This is the driven end of a conveyor roller, 540 a year: it fits into a 76.1 mm tube whose end is bored 73 mm wide and 6 mm deep, and it turns on a 6202 bearing (35 × 11 mm, on a fixed 15 mm axle). Measured outwards from the tube's end, two 08B chains run at 14 and 33 mm, and the bearing's outer face lies at 37 mm. One chain arrives from a roller and the other leaves for the next, all on 16 teeth, with up to 45 N m, in dry indoor air.

At a pitch diameter of 65.1 mm, 45 N m pulls the chain with 1380 N. One turned piece with both sprockets cut into it avoids keys and separate hubs. I choose S355 because it is strong enough for slow chains and still welds well to the tube.

A 72.9 × 5 mm spigot centres it in the tube, and a 76 mm rim meets the tube's end for the weld. The hub between the teeth is 50 mm, which stays 1.6 mm under the chains' link plates.

Both rows are milled in one pass from the outer end, so their teeth line up. The 8.4 mm of plain hub before the rim gives the cutter room to run out.

The bearing sits beneath the outer row, so that both fit within the 37 mm. Its seat is bored to 34.99 mm for a press fit and kept free of plating. The 30 mm bore behind it leaves a 2.5 mm shoulder for the outer ring and clears the axle.

The part in build123d (millimetres):

```python
"""Roller head."""

import math
from build123d import *

ROLLER_HALF = 403
BEARING_D, BEARING_W, BEARING_X = 35, 11, 440  # 6202-2RS; x of its outer face
SPIGOT_D = 72.9
SPIGOT_L = 5
RIM_T = 2
HUB_BORE = 30
HUB_D = 50  # ISO 606 allows 50.8 beside 16 teeth
CHAIN_PITCH = 12.7
TEETH, TOOTH_W, TIP_D = 16, 7.2, 70
PITCH_R = CHAIN_PITCH / 2 / math.sin(math.pi / TEETH)
ROWS_X = (417, 436)  # the two chain rows, from the roller's middle


def rounded(corners):
    """Sketch of a polygon from (x, y) or (x, y, corner radius), anticlockwise."""
    with BuildSketch() as outline:
        Polygon(*[corner[:2] for corner in corners], align=None)
        for x, y, *radius in corners:
            if radius:
                fillet(outline.vertices().sort_by_distance((x, y, 0))[0], radius[0])
    return outline.sketch


def level(z):
    return Plane.XY.offset(z)


def turned(profile):
    """Solid of revolution about z from (radius, z) or (radius, z, corner radius)."""
    with BuildPart() as part:
        with BuildSketch(Plane.XZ):
            add(rounded(profile))
        revolve(axis=Axis.Z)
    return part.part


LEAD_IN = 0.5
HUB_L = BEARING_X - ROLLER_HALF
SEAT_D, RIM_D = BEARING_D - 0.01, 76  # seat M7, plugged for plating
TOOTH_EASE, TOOTH_RELIEF = 1, 4  # the teeth narrow to their tips
ROWS_Z = [x - ROLLER_HALF for x in ROWS_X]


def hub_profile(outside):
    """A roller's end, with z = 0 at the tube's end: spigot, rim, the given outside, bearing seat and bore."""
    return [(HUB_BORE / 2, -SPIGOT_L), (SPIGOT_D / 2 - LEAD_IN, -SPIGOT_L), (SPIGOT_D / 2, LEAD_IN - SPIGOT_L), (SPIGOT_D / 2, 0), (RIM_D / 2, 0), (RIM_D / 2, RIM_T),
            *outside, (SEAT_D / 2 + LEAD_IN, HUB_L), (SEAT_D / 2, HUB_L - LEAD_IN), (SEAT_D / 2, HUB_L - BEARING_W), (HUB_BORE / 2, HUB_L - BEARING_W)]


def tooth_row(z, hub):
    """Section of a sprocket's rim about z, from the hub and back to it."""
    near, far, tip = z - TOOTH_W / 2, z + TOOTH_W / 2, TIP_D / 2
    return [(hub / 2, near), (tip - TOOTH_RELIEF, near), (tip, near + TOOTH_EASE), (tip, far - TOOTH_EASE), (tip - TOOTH_RELIEF, far), (hub / 2, far)]


SEAT_R, FLANK_R, SEAT_ANGLE, FLANK_ANGLE = 4.3, 18.4, 65, 16  # tooth form of ISO 606


def gap_side():
    """Half a tooth gap on +x: the seat's floor, the flank's foot, middle and end, and the flank's centre."""
    out = lambda angle: Vector(-1, 0).rotate(Axis.Z, -angle)
    seat = Vector(PITCH_R, 0)
    centre = seat + out(SEAT_ANGLE) * (SEAT_R + FLANK_R)
    return [seat + out(0) * SEAT_R, *[centre - out(SEAT_ANGLE - k * FLANK_ANGLE / 2) * FLANK_R for k in range(3)], centre]


def tooth_gaps(start=0):
    floor, foot, middle, end, _ = gap_side()
    other = lambda p: (p.X, -p.Y)
    with BuildSketch() as gap:
        with BuildLine():
            ThreePointArc(foot, floor, other(foot))
            ThreePointArc(other(foot), other(middle), other(end))
            Polyline(other(end), (TIP_D / 2 + 2, 0), end)
            ThreePointArc(end, middle, foot)
        make_face()
    with BuildSketch() as gaps, PolarLocations(0, TEETH, start):
        add(gap.sketch)
    return gaps.sketch


inner, outer = [tooth_row(z, HUB_D) for z in ROWS_Z]
with BuildPart() as head:
    add(turned(hub_profile([(HUB_D / 2, RIM_T), *inner, *outer, (HUB_D / 2, HUB_L)])))
    with BuildSketch(level(ROWS_Z[0] - TOOTH_W / 2)):
        add(tooth_gaps())
    extrude(amount=HUB_L, mode=Mode.SUBTRACT)

result = head.part
```
